Midway through a small servo's gear train, one double gear idles on a fixed 1.2 mm steel pin. Take heights from the pad that it stands on, 3.6 mm across.

1. Driven at 6.0 mm by 10 teeth of module 0.25, 20°: tips 3.15, roots 2.0 mm across, teeth 0.425 thick, up to height 1.70.
2. Drives, at 6.0 mm on the same side, an acetal wheel with 32 teeth of module 0.3, 20°: tips 9.90, roots 8.73 mm across, teeth 0.38 thick, height 1.75 to 3.75.
3. Ratios 3.8 : 1 and 4 : 1.
4. The housing leaves a radius of 5.1 mm. The gear above may come down to 3.90.
5. 1,660 rpm; 0.016 N m at stall; greased; damp air.
6. 500,000 pieces a year at the lowest cost.

Thirty-eight teeth below and eight above give the two ratios. At stall the small pinion carries 0.016 / 0.0012 = 13 N over a 2 mm face. I estimate about 41 MPa at its roots, against 45 MPa for moist nylon. That is thin, but nylon fills the 0.365 mm between root and bore, so the gear is injection moulded in nylon and the pinion's teeth are made thick, 0.525 mm, at the wheel's expense.

The wheel is 9.8 mm across. Swollen by 2 % it reaches a radius of 5.0 mm, inside the housing's 5.1. Its driven mesh has 0.08 mm of backlash, and the acetal mate, which swells less, needs only 0.04.

A face of 1.3 mm keeps the wheel clear of the one above. A gear 3.9 mm high ends, when dry, just where the gear above can reach at its lowest. Swollen by 2 % it stands 3.98 mm high, 0.08 mm too much, and the two can rub. This one is therefore 3.8 mm high, which swells to 3.88 and still covers the acetal wheel's teeth up to 3.75. The bore is 1.25 mm, and three gate dimples lie under the wheel.

The part in CadQuery (millimetres):

```python
"""Gear 2."""

import math
import cadquery as cq


class Mesh:
    def __init__(
        self, module, pinion, wheel, pressure_angle, pinion_tip, wheel_tip, thickness, backlash, root_gap
    ):
        self.module = module
        self.pinion = pinion
        self.wheel = wheel
        self.pressure_angle = pressure_angle
        self.pinion_tip = pinion_tip
        self.wheel_tip = wheel_tip
        self.thickness = thickness
        self.backlash = backlash
        self.root_gap = root_gap


LEAD_IN = 0.15  # chamfer of the bore's lower mouth
MESH_2 = Mesh(0.25, 10, 38, 20, 1.3, 0.6, 1.7, 0.08, 0.1)
MESH_3 = Mesh(0.3, 8, 32, 20, 1.25, 0.5, 1.75, 0.04, 0.06)
ROOT_RISE = 0.3  # height of the round roots, in modules
GEAR_2_Z = 17.5
OUTPUT_Z = 21.5
FACE_2 = 1.3
GAP = 0.1
GATE_R, GATES, DIMPLE_D, DIMPLE_H = 3.1, 3, 1.3, 0.25  # dimples that sink the gate stubs under the wheel
FAST_BORE = 1.25


def lead_in(d):
    """The cone that chamfers the lower mouth of a bore."""
    return cq.Workplane(obj=cq.Solid.makeCone(d / 2 + LEAD_IN, d / 2, LEAD_IN))


def tooth_outline(mesh, teeth, addendum, mate_addendum, thickness, first):
    """Involute spur teeth, the first one centred on the angle `first`; the round root clears the mate's tips."""
    alpha, module = math.radians(mesh.pressure_angle), mesh.module
    base = module * teeth / 2 * math.cos(alpha)
    root, tip = module * (teeth / 2 - mate_addendum) - mesh.root_gap, module * (teeth / 2 + addendum)

    def half_angle(r):
        roll = math.acos(min(base / r, 1))
        return math.degrees(thickness / teeth + math.tan(alpha) - alpha - math.tan(roll) + roll)

    def at(r, angle):
        return r * math.cos(math.radians(angle)), r * math.sin(math.radians(angle))

    foot = root + ROOT_RISE * module
    start = max(base, foot)
    radii = [start + (tip - start) * part for part in (0, 0.15, 0.4, 0.7, 1)]
    pitch = 360 / teeth
    outline = cq.Workplane("XY").moveTo(*at(foot, first - half_angle(foot)))
    for k in range(teeth):
        middle = first + k * pitch
        rising = [at(r, middle - half_angle(r)) for r in radii]
        falling = [at(r, middle + half_angle(r)) for r in reversed(radii)]
        if foot < base:
            outline = outline.lineTo(*rising[0])
        outline = (
            outline.spline(rising[1:], includeCurrent=True)
            .threePointArc(at(tip, middle), falling[0])
            .spline(falling[1:], includeCurrent=True)
        )
        if foot < base:
            outline = outline.lineTo(*at(foot, middle + half_angle(foot)))
        outline = outline.threePointArc(at(root, middle + pitch / 2), at(foot, middle + pitch - half_angle(foot)))
    return outline.close()


def pinion_outline(mesh, facing):
    """The small gear of a mesh, with a tooth toward its mate."""
    return tooth_outline(mesh, mesh.pinion, mesh.pinion_tip, mesh.wheel_tip, mesh.thickness, facing)


def wheel_outline(mesh, facing):
    """The large gear of a mesh, with a gap toward its mate."""
    thickness = math.pi - mesh.thickness - mesh.backlash / mesh.module
    return tooth_outline(mesh, mesh.wheel, mesh.wheel_tip, mesh.pinion_tip, thickness, facing + 180 / mesh.wheel)


def gate_dimples():
    dimple = cq.Solid.makeCone(DIMPLE_D / 2, DIMPLE_D / 2 - GAP, DIMPLE_H)
    return cq.Workplane("XY").polarArray(GATE_R, 0, 360, GATES).eachpoint(lambda loc: dimple.moved(loc))


face = FACE_2
height = OUTPUT_Z - GEAR_2_Z - 2 * GAP  # one gap for the gear above to come down, one for the nylon to swell
bore = FAST_BORE
wheel = wheel_outline(MESH_2, 180).extrude(face)
pinion = pinion_outline(MESH_3, 180).extrude(height - face).translate((0, 0, face))

result = (
    wheel.union(pinion)
    .cut(cq.Workplane("XY").circle(bore / 2).extrude(height))
    .cut(lead_in(bore))
    .cut(gate_dimples())
)
```
